Turning inside a fixed sleeve of 5 mm bore, this part throttles the oil of a prosthetic knee's damper: it lets oil at up to 200 bar in through two opposite 2 mm ports, whose axis is the datum, and passes it up to a chamber that ends 23.5 mm above. It turns 125° between stops that catch a 1 mm cross pin at 8.5 mm: open at 0°, finely metered before it shuts by 100°, and leaking slightly at 125°. A gearmotor of 30 N mm drives it through a slot 1.06 mm wide, from 8.3 to 10.1 mm below, past a 2 × 1 mm O-ring at 5.9 to 6.9 mm below that must not see working pressure; a return spring's 0.6 mm wire crosses the axis at 22.2 mm, and 2,000 are needed a year.

With only 30 N mm to turn it, the spool must float. Its 2 mm cross hole meets both ports at once, so their pressures cancel, and three shallow grooves even out the pressure round it. It is 420 stainless, turned, hardened and ground to its own sleeve with 0.008 mm of play, which keeps the leak small when shut.

Oil leaves upward through a 3 mm bore. Behind each port hole a groove 0.6 mm wide tapers from about 0.4 mm deep at the hole's wall to nothing. It meters alone from about 47 to 84° of turn. A notch 0.08 mm deep gives the small leak at the far stop.

Below the land, a 4.2 mm neck drains through a 0.8 mm hole into the bore, so the O-ring on the 2 mm spindle sees only low pressure. The spindle ends in a 1 mm tang for the motor, and the top has a 1.2 mm slot for the spring's wire.

The model, in OpenSCAD:

```openscad
// Valve spool, upright along z. The ports' axis, from which the brief measures, lies at z = 47.

$fn = 96;
eps = 0.01;

SIDES = [-1, 1];
LEAD = 0.3;  // lead-in chamfer
DRILL_POINT = 0.3;  // length of a drill's point, in diameters

LOWER_PORT = 47;
SLEEVE_LEDGE = 55;
PORT_D = 2;
SPOOL_D = 5;
SPOOL_TOP = 70;
SPOOL_SLOT_DEPTH = 2;
SPOOL_GROOVES = [44.7, 49.5, 52];
WAY_D = 3;
SPINDLE_D = 2;
SPINDLE_END = 37.1;
TANG_T = 1;
TANG_L = 1.9;
SPOOL_NECK = 4.2;
SPOOL_SHOULDER = 41.6;
SPOOL_LAND = 43.5;
DRAIN_D = 0.8;
DRAIN_Z = 42.9;
STOP_PIN_D = 1;
METER_W = 0.6;
METER_DEPTHS = [[15, 0.6], [40, 0.25], [60, 0]];  // metering groove: degrees behind the port, and depth
SAFE_ANGLE = 154.5;  // a notch that the port uncovers at the far stop: the knee's resistance without current
SAFE_DEPTH = 0.08;
RETURN_SLOT = 1.2;
SPOOL_FIT = SPOOL_D - 0.008;

spindle = SPINDLE_D / 2;
neck = SPOOL_NECK / 2;
r = SPOOL_FIT / 2;

function polar(r, angle) = r * [cos(angle), sin(angle)];

// Centre of the circle through three points
function arc_centre(a, b, c) =
    let (u = b - a, v = c - a, d = 2 * (u.x * v.y - u.y * v.x))
    a + [v.y * (u * u) - u.y * (v * v), u.x * (v * v) - v.x * (u * u)] / d;

module body() {
    rotate_extrude()
        polygon([
            [0, SPINDLE_END],
            [spindle - LEAD, SPINDLE_END],
            [spindle, SPINDLE_END + LEAD],
            [spindle, SPOOL_SHOULDER],
            [neck, SPOOL_SHOULDER],
            [neck, SPOOL_LAND],
            [r, SPOOL_LAND],
            [r, SPOOL_TOP - LEAD],
            [r - LEAD, SPOOL_TOP],
            [0, SPOOL_TOP]
        ]);
}

module groove(r0, r1, z, width) {
    rotate_extrude()
        translate([r0, z - width / 2])
            square([r1 - r0, width]);
}

module metering_groove() {
    points = [for (m = METER_DEPTHS) polar(r - m[1], -m[0])];
    centre = arc_centre(points[0], points[1], points[2]);
    from = points[0] - centre;
    to = points[2] - centre;
    start = atan2(from.y, from.x);
    end = atan2(to.y, to.x) - 3;  // the floor runs out past the surface
    steps = 24;
    floor_arc = [for (i = [0:steps]) centre + polar(norm(from), start + (end - start) * i / steps)];

    translate([0, 0, LOWER_PORT])
        linear_extrude(METER_W, center = true)
            polygon(concat(floor_arc, [2 * floor_arc[steps], 3 * floor_arc[0]]));
}

module safe_notch() {
    rotate([0, 0, -SAFE_ANGLE])
        translate([r - SAFE_DEPTH, -PORT_D, LOWER_PORT - METER_W / 2])
            cube([1, 2 * PORT_D, METER_W]);
}

// A blind bore from the top, with the drill's point at its end
module way() {
    bottom = DRAIN_Z + 0.3;
    rotate_extrude()
        polygon([
            [0, bottom - DRILL_POINT * WAY_D],
            [WAY_D / 2, bottom],
            [WAY_D / 2, SPOOL_TOP + eps],
            [0, SPOOL_TOP + eps]
        ]);
}

module cross_hole(d, z) {
    translate([0, 0, z])
        rotate([0, 90, 0])
            cylinder(d = d, h = SPOOL_D + 1, center = true);
}

difference() {
    body();

    for (z = SPOOL_GROOVES)  // these even out the pressure round it, so that it floats in its bore
        groove(r - 0.25, SPOOL_D, z, 0.5);

    for (s = SIDES)  // the tang that the motor's shaft turns
        translate([-r, s > 0 ? TANG_T / 2 : -r, SPINDLE_END - eps])
            cube([2 * r, r - TANG_T / 2, TANG_L + eps]);

    translate([-SPOOL_D, -RETURN_SLOT / 2, SPOOL_TOP - SPOOL_SLOT_DEPTH])
        cube([2 * SPOOL_D, RETURN_SLOT, SPOOL_SLOT_DEPTH + eps]);

    for (a = [0, 180])  // a groove tapers away from each port, and meters stance over 35 degrees of turn
        rotate([0, 0, a]) {
            metering_groove();
            safe_notch();
        }

    way();
    cross_hole(DRAIN_D, DRAIN_Z);
    cross_hole(PORT_D, LOWER_PORT);
    cross_hole(STOP_PIN_D + 0.05, SLEEVE_LEDGE + STOP_PIN_D / 2 + 0.03);
}
```
